- Side wall of a machine's column. A left and a right one stiffen it against the force that seats 96 pipette tips. 300 a year, preferably of one kind.
- Datum: y backwards from the tips' centre, z from the column's foot; mm.
- Back wall between them: y 136 to 148, with M5 threads in its edges at y 142, z 25, 200, 375.
- Foot: M5 screws from below at y 82 and 122, 5 outside the back wall's edge, reaching 13 in. Top plate at z 400: the same places, reaching 10 in.
- Front sheet: its back at y 63.5, M3 screws at z 10 and 390, also 5 outside the back wall's edge.
- Cable clip inside the right one: M4, y 83, z 195.
- Outside, a cover passes 11.5 from the back wall's edge.
- Load: when the lift stalls, 1,300 N pulls the column upwards at y 0.
- Enclosed, 15 to 30 °C.

The pull acts far in front of the column, so depth counts for more than thickness. Each rib fills the room from the front sheet back to y 152, which is 88.5 mm, and is 10 mm thick.

The ribs' middle lies 108 mm behind the tips: 1,300 x 108 = 140 N m. On two sections of 10 x 88.5 mm that is 5.4 MPa, and under 8 MPa at the counterbores. If the front foot screws alone held the column from tipping about y 152, each would carry 1,300 x 152 / (2 x 70) = 1,410 N. They have 13 mm of thread.

The cover is only 1.5 mm away, so the three M5 heads are sunk into the outer face. The rib runs 4 mm past the back wall to leave 5 mm of metal behind them.

I mill it from ground aluminium plate and anodise it black. Apart from the clip's thread, all holes are symmetrical about mid-height, so the same part, turned end for end, serves the other side.

CAD program (OpenSCAD, mm):

```openscad
// Rib, placed as the right one: x runs backwards from the tips' centre, y upwards from
// mid-height (200 above the column's foot), z outwards from the back wall's edge.
// Heights among the constants count from the bench, 95 below the column's foot.

$fn = 96;
eps = 0.01;

function grid(xs, ys) = [for (y = ys, x = xs) [x, y]];
function row(count, pitch, middle = 0) =
    [for (k = [0 : count - 1]) middle + (k - (count - 1) / 2) * pitch];

CLEAR_5 = 5.5;
COUNTERBORE_5 = [9.5, 5.5];  // diameter, depth
TAPPED_3 = 10;  // depth of blind holes
TAPPED_5 = 17;
SHEET = 1.5;
CLIP_LEG = 8;
BASE_Z = 85;
BASE_T = 10;
TABLE_Z = BASE_Z + BASE_T;
COLUMN_FRONT = 62;
INSIDE_FRONT = COLUMN_FRONT + SHEET;
PLATE_T = 10;
UPRIGHT_T = 12;
UPRIGHT_Y = 136;
FRAME_H = 400;
UPRIGHT_BACK = UPRIGHT_Y + UPRIGHT_T;
FRAME_MID = TABLE_Z + FRAME_H / 2;
RIB_END_YS = [82, 122];
RIB_BOLTS = grid([UPRIGHT_Y + UPRIGHT_T / 2], row(3, 175, FRAME_MID));
FRONT_BOLT_ZS = row(2, 380, FRAME_MID);
LOOP_Y = 96;
LOOP_D = 10;
RIB_CLIP_Z = 290;
CLIP_Y = LOOP_Y - LOOP_D / 2 - CLIP_LEG;

// Holes from a face whose outward normal is +z after turn.
module drill(points, z, d, depth, turn = [0, 0, 0])
    for (p = points)
        translate([p[0], p[1], z])
            rotate(turn)
                translate([0, 0, -depth])
                    cylinder(d = d, h = depth + eps);

module counterbore(points, z, clear, bore, depth) {
    drill(points, z, clear, depth);
    drill(points, z, bore[0], bore[1]);
}

// Points of a standing plate, with their heights counted from its own origin.
function above(z0, points) = [for (p = points) [p[0], p[1] - z0]];

module rib()
    difference() {
        translate([INSIDE_FRONT, -FRAME_H / 2, 0])
            cube([UPRIGHT_BACK + 4 - INSIDE_FRONT, FRAME_H, PLATE_T]);
        counterbore(above(FRAME_MID, RIB_BOLTS), PLATE_T, CLEAR_5, COUNTERBORE_5, PLATE_T + eps);
        drill([[CLIP_Y, RIB_CLIP_Z - FRAME_MID]], PLATE_T, 4, PLATE_T + eps);
        drill([for (z = FRONT_BOLT_ZS) [INSIDE_FRONT, z - FRAME_MID]],
              PLATE_T / 2, 3, TAPPED_3, [0, -90, 0]);
        for (s = [-1, 1])
            drill(grid(RIB_END_YS, [s * FRAME_H / 2]), PLATE_T / 2, 5, TAPPED_5, [-90 * s, 0, 0]);
    }

rib();
```
